An electrician opens this lid with a plain screwdriver to connect a servo motor, often in a cramped machine, and must be able to close it splash-tight again. It covers a cast terminal box with a rim of 82 x 64 mm, 4 mm corner radii and 3.5 mm walls. M4 threads, 10 deep, lie on 73 x 55 mm. A 1.5 mm sponge gasket lies on the rim and seals properly at 1 mm. The screws are M4 x 12 with 7 mm cheese heads, on toothed washers that carry the earth bond. The terminals end 6 mm below the rim. Above the rim there is 17.5 mm of room. The yearly need is 5,000.

Whoever closes this lid will tighten by feel, so the squeeze must not depend on him. Stops 1 mm high at the four corners meet the box metal on metal, and the gasket ends at 1 mm every time. A lip dips 1 mm into the mouth with 0.4 mm of play, so the lid finds its place with one hand.

It is die cast in A380 with its holes and painted; the metal carries the earth bond and takes knocks. The face is 2.2 mm thick and the lid 6 mm high. Each corner drops to a 3 mm seat of 4.8 mm radius that is open to both sides, so the 7 mm head has room and no coolant stands round it. The head ends practically level with the top. After the washer, seat and stop, 7.5 mm of thread remains in the box, nearly two diameters, which survives repeated opening.

CAD program (build123d, mm):

```python
"""Lid, top up. z = 0 is its underside on the squeezed gasket, 1 mm above the box's rim."""

from build123d import *

DRAFT = 2
GASKET_FITTED = 1
CLEAR = {3: 3.4, 4: 4.5, 5: 5.5}
MOUTH_R = 4  # corners of the box's mouth
CAP_WALL = 2.2  # thickness of the lid's face
BOX_W = 82
BOX_L = 64
BOX_R = 4
BOX_WALL = 3.5
LID_H = 6
LID_EDGE_R = 3.2
LID_SCREWS, LID_SEAT, LID_NOTCH_R = (73, 55), 3, 5.2


def corners(width, length):
    return [(sx * width / 2, sy * length / 2) for sx, sy in ((1, 1), (-1, 1), (-1, -1), (1, -1))]


def discs(places, d, z=0.0):
    with BuildSketch(Plane.XY.offset(z)) as sketch:
        with Locations(*places):
            Circle(d / 2)
    return sketch.sketch


def corner_lobes(places, radius):
    """A round end about each corner screw, running out through both sides of its corner."""
    with BuildSketch() as sketch:
        for x, y in places:
            with Locations((x + 2 * radius * x / abs(x), y + 2 * radius * y / abs(y))):
                RectangleRounded(6 * radius, 6 * radius, radius)
    return sketch.sketch


def gasket_stops(outline, places, screw):
    """The corners of a cap that bear metal on metal round its screws; the gasket runs inside them."""
    with BuildSketch() as sketch:
        add(outline)
        add(corner_lobes(places, 0.4 * CLEAR[screw]), mode=Mode.INTERSECT)
    return sketch.sketch


def edges_at(part, z):
    return part.edges().filter_by(lambda e: abs(e.bounding_box().min.Z - z) < 1e-3 and abs(e.bounding_box().max.Z - z) < 1e-3)


def box_opening(inset=0.0, lobe=4.5):
    """The box's mouth, between its four screw columns."""
    with BuildSketch() as sketch:
        Rectangle(BOX_W - 2 * (BOX_WALL + MOUTH_R), BOX_L - 2 * (BOX_WALL + MOUTH_R))
        add(corner_lobes(corners(*LID_SCREWS), lobe + MOUTH_R), mode=Mode.SUBTRACT)
        offset(amount=MOUTH_R - inset)
    return sketch.sketch


with BuildPart() as lid:
    with BuildSketch() as outline:
        RectangleRounded(BOX_W, BOX_L, BOX_R)
    extrude(amount=LID_H, taper=DRAFT + 1)
    fillet(edges_at(lid, LID_H), LID_EDGE_R)
    extrude(Pos(0, 0, LID_H + 1) * corner_lobes(corners(*LID_SCREWS), LID_NOTCH_R), LID_SEAT - LID_H - 1, taper=3 * DRAFT, mode=Mode.SUBTRACT)
    # Stops, locating lip and hollow
    extrude(gasket_stops(outline.sketch, corners(*LID_SCREWS), 4), -GASKET_FITTED, taper=DRAFT + 1)
    extrude(box_opening(0.4, LID_NOTCH_R), -2, taper=3 * DRAFT)
    extrude(Pos(0, 0, -2) * box_opening(2.1, LID_NOTCH_R), LID_H - CAP_WALL + 2, taper=3 * DRAFT, mode=Mode.SUBTRACT)
    fillet(edges_at(lid, LID_H - CAP_WALL), 0.6)
    extrude(discs(corners(*LID_SCREWS), CLEAR[4] + 0.3, -GASKET_FITTED), LID_SEAT + GASKET_FITTED, taper=DRAFT, mode=Mode.SUBTRACT)

result = lid.part
```
